- The four sides of a control box on a greenhouse cart; drips, dust, 48 W of heat inside. Three a year.
- Datum: middle of the length, back face. Positions are (along toward the tail, out), in mm.
- The lid measures 440 × 180 with 13.5 mm corners, and closes over a 2 mm seal 80 mm out. A back plate closes the rear.
- Tail end: two hinges 100 apart, M4 at ±12.5 about each, 68.5 out.
- Nose end: 22 mm button, 4 below mid-height, 56.5 out.
- Floor, M12 glands: (−16, −40, −64, −88; 54.5).
- Floor, M16 glands: (−108, 24.5), (−150, 56.5), (−183, 54.5). M20: (−138, 24.5).
- Floor, 16 mm switches and sockets: (14, 24.5), (42, 24.5), (14, 56.5), (42, 56.5), (−168, 24.5).
- Parking socket: 43 mm body at (98, 48.5), flange 50 square, M4 at ±19.
- 60 mm fan, 57 mm bore: (160, 39.5), M4 at ±25.

Nearly every opening is in the floor, where drips do not enter. I cut them all in one flat strip of 1.5 mm 5052 by laser, then roll the four corners to the lid's 13.5 mm radius and weld the ends together. One strip needs one seam, where four plates would need four.

The seam must miss the openings. At 60 mm along the floor it runs between the switches, whose holes end at 50, and the parking socket's flange, which begins at 73.

The band is 80 mm deep, to meet the lid's seal. The fan gets a 57 mm opening, and the parking socket 43.5 mm. Four 5.4 mm holes in the tail end take self-clinching M4 nuts for the hinges, as 1.5 mm sheet is too thin to tap.

The rims are broken on the router, because hands reach past them, and the welded box is powder coated.

CAD program (CadQuery, mm):

```python
"""Case wall. x runs toward the tail, y up and z out, from the middle of the back face.

The places in the table below are (out, along), with out counted from CASE_X behind the back face; the button's is (out, height), with mid-height at CASE_Z.
"""

import cadquery as cq

SEAM = 0.3  # root gap of the welds
PROFILE = 35
CASE_W, CASE_H, CASE_Z, CASE_T, CASE_R = 440, 180, 460, 1.5, 13.5
CASE_X = PROFILE / 2
CASE_DEEP = 80
CASE_SEAL = 2
CASE_SEAM_Y = 60
BUTTON_X, BUTTON_Z = 74, 456
GLAND_PITCH = 24
LAMP_GLANDS = [(72, -16 - k * GLAND_PITCH) for k in range(4)]
HEAD_GLAND, CAMERA_GLAND, LINK_SOCKET, BATTERY_GLAND = (42, -108), (42, -138), (42, -168), (74, -150)
MAINS_GLAND = (72, -183)
KEY_SWITCH, LASER_KEY, RADIO, GUARD_SOCKET = (42, 14), (42, 42), (74, 14), (74, 42)  # in the floor of the box
PARKING_AT = (66, 98)
PARKING_HOLES = 38
PARKING_D = 43
HINGE_HOLES = 25
HINGE_SPAN = 100
FAN_BORE = 57
FAN_HOLES = 50
FAN_AT = (57, 160)
CLEARANCE = {2.5: 2.9, 3: 3.4, 4: 4.5, 5: 5.5, 6: 6.6, 8: 9}
SIDES = (-1, 1)


def grid(a, b):
    return [(i * a / 2, j * b / 2) for i in SIDES for j in SIDES]


GLANDS = {"Gland": (12, LAMP_GLANDS), "Large gland": (16, [HEAD_GLAND, BATTERY_GLAND]), "Split gland": (20, [CAMERA_GLAND]), "Cord gland": (16, [MAINS_GLAND])}  # thread, places
FAN_SCREWS = grid(FAN_HOLES, FAN_HOLES)
PARKING_SCREWS = grid(PARKING_HOLES, PARKING_HOLES)


def case_band(depth):
    outside = cq.Workplane("XY").rect(CASE_W, CASE_H).extrude(depth).edges("|Z").fillet(CASE_R)
    inside = (
        cq.Workplane("XY")
        .rect(CASE_W - 2 * CASE_T, CASE_H - 2 * CASE_T)
        .extrude(depth)
        .edges("|Z")
        .fillet(CASE_R - CASE_T)
    )
    seam = cq.Workplane("XY").center(CASE_SEAM_Y, -CASE_H / 2).rect(SEAM, 4 * CASE_T).extrude(depth)
    return outside.cut(inside).cut(seam)


def in_floor(places, d):
    return (
        cq.Workplane("XZ", origin=(0, -CASE_H / 2, 0))
        .pushPoints([(y, x - CASE_X) for x, y in places])
        .circle(d / 2)
        .extrude(-CASE_T)
    )


def hinge_nut_holes(z):
    """For the self-clinching nuts of both hinges"""
    return (
        cq.Workplane("YZ", origin=(CASE_W / 2, 0, 0))
        .pushPoints([((i * HINGE_SPAN + j * HINGE_HOLES) / 2, z) for i in SIDES for j in SIDES])
        .circle(5.4 / 2)
        .extrude(-CASE_T)
    )


wall = case_band(CASE_DEEP)
for m, places in GLANDS.values():
    wall = wall.cut(in_floor(places, m + 0.2))

# An air opening through the sheet, with the holes for a fan or a filter
wall = wall.cut(in_floor([FAN_AT], FAN_BORE))
wall = wall.cut(in_floor([(FAN_AT[0] + x, FAN_AT[1] + y) for x, y in FAN_SCREWS], CLEARANCE[4]))

wall = wall.cut(in_floor([KEY_SWITCH, LASER_KEY, RADIO, GUARD_SOCKET, LINK_SOCKET], 16.2))
wall = wall.cut(in_floor([PARKING_AT], PARKING_D + 0.5))
wall = wall.cut(in_floor([(PARKING_AT[0] + x, PARKING_AT[1] + y) for x, y in PARKING_SCREWS], CLEARANCE[4]))
wall = wall.cut(hinge_nut_holes(CASE_DEEP + (CASE_SEAL - HINGE_HOLES) / 2))

button = (
    cq.Workplane("YZ", origin=(-CASE_W / 2, 0, 0))
    .center(BUTTON_Z - CASE_Z, BUTTON_X - CASE_X)
    .circle(22.3 / 2)  # 22 mm control devices, IEC 60947-5-1
    .extrude(CASE_T)
)
result = wall.cut(button)
```
